Operators read the oil level of a vacuum pump through an upright glass in the end of its oil case. The glass needs something to keep it in and to show the limits.

Datum: the middle of the glass, on the case's machined face. The glass is 115 high, 24 wide and 5 thick, with round ends, and lies flush with that face. An O-ring round its edge does the sealing, so no squeeze is needed from the front. The ring's groove, 119.6 by 28.6 with round ends, is open at the face and must be covered, or the ring comes out. The opening behind it is 108 by 17. M5 threads, 7.5 deep, are at 66 above and below the middle. The lowest and highest oil levels are 42 below and above it.

Gas in the case can reach 0.35 bar, which pushes the glass and its ring out with about 114 N. The face gets wiped with oily rags, and sleeves brush past, so nothing should catch them. 1,000 a year.

The frame only has to hold back 114 N, but over a span of 132 mm between two screws. I cut it from 4 mm 5052 aluminium sheet, 155 by 35 mm, and leave it bare, since oily rags don't harm it.

The window is 108 by 17 mm, the same as the opening behind, so it hides no oil. It overlaps the glass by 3.5 mm all round. Outside the ring's groove the frame still rests on 3.2 mm of the case at each side. Beside the window two strips of 9 by 4 mm are left. With the load spread along the groove, the bending moment in the middle is about 2,050 N mm. Over 48 mm³ that is 43 N/mm², far below the sheet's yield.

The screw holes are countersunk to 11.2 mm for M5, so the heads lie flush and catch no sleeve. Two lines 0.4 mm wide and 0.3 mm deep cross the frame at 42 mm above and below the middle. Being cut in, they can't wear off like print.

The model, in FreeCAD:

```python
"""Sight frame, drawn lying down: x runs up the glass, and z out from the case's face."""

import FreeCAD as App
import Part
from FreeCAD import Vector

SIGHT_PITCH = 132
FRAME_W, FRAME_H, FRAME_T, FRAME_R, WINDOW_W, WINDOW_H = 35, 155, 4, 2, 17, 108
M5_CLEAR, FRAME_SINK = 5.5, 11.2  # for ISO 10642 M5
MARK_PITCH, MARK_W, MARK_DEPTH = 84, 0.4, 0.3  # lowest and highest oil level


def window():
    x, r = (WINDOW_H - WINDOW_W) / 2, WINDOW_W / 2
    edges = [
        Part.LineSegment(Vector(-x, -r, 0), Vector(x, -r, 0)).toShape(),
        Part.Arc(Vector(x, -r, 0), Vector(x + r, 0, 0), Vector(x, r, 0)).toShape(),
        Part.LineSegment(Vector(x, r, 0), Vector(-x, r, 0)).toShape(),
        Part.Arc(Vector(-x, r, 0), Vector(-x - r, 0, 0), Vector(-x, -r, 0)).toShape(),
    ]
    return Part.Face(Part.Wire(edges)).extrude(Vector(0, 0, FRAME_T))


frame = Part.makeBox(FRAME_H, FRAME_W, FRAME_T, Vector(-FRAME_H / 2, -FRAME_W / 2, 0))
corners = [e for e in frame.Edges if e.BoundBox.ZLength > FRAME_T / 2]
frame = frame.makeFillet(FRAME_R, corners)
frame = frame.cut(window())

sink_depth = (FRAME_SINK - M5_CLEAR) / 2  # 90 degree countersink
for side in (-1, 1):
    x = side * SIGHT_PITCH / 2
    frame = frame.cut(Part.makeCylinder(M5_CLEAR / 2, FRAME_T, Vector(x, 0, 0)))
    frame = frame.cut(
        Part.makeCone(M5_CLEAR / 2, FRAME_SINK / 2, sink_depth, Vector(x, 0, FRAME_T - sink_depth))
    )

for side in (-1, 1):
    corner = Vector(side * MARK_PITCH / 2 - MARK_W / 2, -FRAME_W / 2, FRAME_T - MARK_DEPTH)
    frame = frame.cut(Part.makeBox(MARK_W, FRAME_W, MARK_DEPTH, corner))

result = frame
Part.show(result)
```
